- Upright trim beside a 19 inch instrument opening, one on each side. It covers the edge of the steel post and frames the panels.
- Upright room: 1,502.4 mm, from the base tube to the underside of the top board.
- Sideways room: from the opening's edge to a neighbouring cover strip 14.5 away.
- It lies on the post's front face. M4 × 10 screws come from inside the post, through a 2 mm wall with 4.5 mm holes. They stand 7 from the opening's edge, at 131, 751 and 1,371 above the base. Nothing may show in front.
- It carries no load except hands and knocks. The room is at 15 to 30 °C.
- Seen at close range by every user.
- Make 40 a year.

A long, straight, visible strip with hidden screws suits extruded aluminium bar. It comes straight and smooth, and needs only sawing, milling to width, rounded edges, three tapped holes and dark paint. A die of our own wouldn't pay at 40 a year, so the section is a plain 14 × 20 with 1.5 mm corner radii. Stock bar comes as 20 × 15 with nearly sharp corners: 1 mm is milled off one side, and the four long edges are rounded.

The 14 mm width starts at the opening's edge and leaves 0.5 mm to the cover strip. It also puts the screws on the bar's middle line.

Upright, a bar of the full 1,502.4 mm would fill the room with nothing to spare for the saw's tolerance and the paint. Over 15 K it would also outgrow the post by 1,502.4 × 15 × 11e-6 = 0.25 mm, so it could lift the top board. The bar is therefore 1 mm shorter at each end, 1,500.4 mm long, which leaves 2 - 0.25 = 1.75 mm for saw and paint. The holes lie 130.2, 750.2 and 1,370.2 from its lower end.

The bar stands 20 mm forward of the post. Its M4 holes are blind, 14 mm deep from behind, so 6 mm of metal hides them. The screws reach 8 mm into the bar, about 11 turns.

Aluminium grows more than the steel post. Over 15 K and the 620 mm from the middle screw to an outer one, the difference is 620 × 15 × 11e-6 = 0.1 mm. The 4.5 mm holes in the post leave 0.25 mm for it.

The part in CadQuery (millimetres):

```python
"""Tall bezel."""

import cadquery as cq


def row(n, pitch, middle=0):
    return [middle + (k - (n - 1) / 2) * pitch for k in range(n)]


U = 44.45
TALL_UNITS = 32
CROSS_H = 40
BASE_Z = 28
BASE_H = 60
FRAME_Z = BASE_Z + BASE_H
SILL_Z = FRAME_Z + CROSS_H
TALL_HEAD = SILL_Z + TALL_UNITS * U
TALL_TOP = TALL_HEAD + CROSS_H
BEZEL_W = 14
BEZEL_D = 20
BEZEL_R = 1.5
BEZEL_END_GAP = 1  # to the base tube, on z = 0, and to the top board
TALL_BEZEL_SCREWS = row(3, 620, (FRAME_Z + TALL_TOP) / 2)

bar = (
    cq.Workplane("XY", origin=(0, 0, BEZEL_END_GAP))
    .rect(BEZEL_W, BEZEL_D)
    .extrude(TALL_TOP - FRAME_Z - 2 * BEZEL_END_GAP)
    .edges("|Z")
    .fillet(BEZEL_R)
)

result = (
    bar.copyWorkplane(cq.Workplane("XZ", origin=(0, BEZEL_D / 2, 0)))
    .pushPoints([(0, z - FRAME_Z) for z in TALL_BEZEL_SCREWS])
    .circle(4 / 2)
    .cutBlind(14)
)
```
